We need the sleeve that leads a robot's wires through its hollow first axis. It turns with the turret at up to 190°/s.

Heights run down from the shoulder at the top of the turret's bore:
- 0 to 9 mm: bore Ø62 in ductile iron. The joint must hold grease and carry 1 N·m.
- 9 to 57 mm: a faster hollow shaft, bore Ø44, spins round the sleeve.
- 118 to 125 mm: a fixed lip seal for a 40 mm shaft runs on it, in grease.
- 138 to 152 mm: a slit hub, bored Ø38, is fitted from below. Its screw clamps with 7 kN, and it drives a cable coil with 1 N·m.

A plastic bush with a Ø34.08 spigot, 12 long, is pressed into each end. Quantity: 400 a year.

The sleeve must be a press fit, a seal track and a clamping seat on one axis, so it is turned from C45 hollow bar. It is 152 mm long with a Ø34 bore for the bushes.

The head is Ø62.05 by 8, ground, which gives 0.05 mm of interference in the turret. Retaining compound in the joint closes it to grease.

The body is Ø39.95. That suits the 40 mm seal and leaves 2 mm all round inside the spinning shaft. The seal track is hardened and ground so that the lip does not wear a groove.

The last 14 mm step down to Ø37.95 for the hub, and a short cone leads up to the track. The wall there is just under 2 mm. The hub's screw squeezes it to about 7,000 / (1.975 × 14) = 250 MPa, below the 300 MPa or more at which C45 yields. Blackening protects the rest.

The model, in FreeCAD:

```python
"""J1 sleeve. z points up from the underside of the head; the shoulder that the brief measures down from is at z = 8."""

import FreeCAD as App
import Part
from FreeCAD import Vector

LEAD = 0.5  # lead-in chamfers
PLAY = 0.05  # taken off each spigot
J1_SEAL_BORE = 40
SLEEVE_BORE_D = 62


def spin(points):
    """Revolves a half section, given as radius and height, about the z axis."""
    corners = [Vector(r, 0, z) for r, z in points]
    section = Part.Face(Part.makePolygon(corners + corners[:1]))
    return section.revolve(Vector(0, 0, 0), Vector(0, 0, 1), 360)


SLEEVE_R, SLEEVE_IN, SLEEVE_LONG, SLEEVE_FLANGE = (J1_SEAL_BORE - PLAY) / 2, 17, 144, 8
SLEEVE_HEAD_R = (SLEEVE_BORE_D + 0.05) / 2
SLEEVE_FOOT_D, SLEEVE_FOOT_DEPTH = 38, 14
SLEEVE_FOOT_R, SLEEVE_STEP = (SLEEVE_FOOT_D - PLAY) / 2, SLEEVE_FOOT_DEPTH - SLEEVE_LONG
SLEEVE_SECTION = [(SLEEVE_IN, LEAD - SLEEVE_LONG), (SLEEVE_IN + LEAD, -SLEEVE_LONG), (SLEEVE_FOOT_R - LEAD, -SLEEVE_LONG), (SLEEVE_FOOT_R, LEAD - SLEEVE_LONG),
                  (SLEEVE_FOOT_R, SLEEVE_STEP), (SLEEVE_R, SLEEVE_STEP + 3), (SLEEVE_R, 0), (SLEEVE_HEAD_R, 0), (SLEEVE_HEAD_R, SLEEVE_FLANGE - LEAD),
                  (SLEEVE_HEAD_R - LEAD, SLEEVE_FLANGE), (SLEEVE_IN + 1, SLEEVE_FLANGE), (SLEEVE_IN, SLEEVE_FLANGE - 1)]

result = spin(SLEEVE_SECTION)
Part.show(result)
```
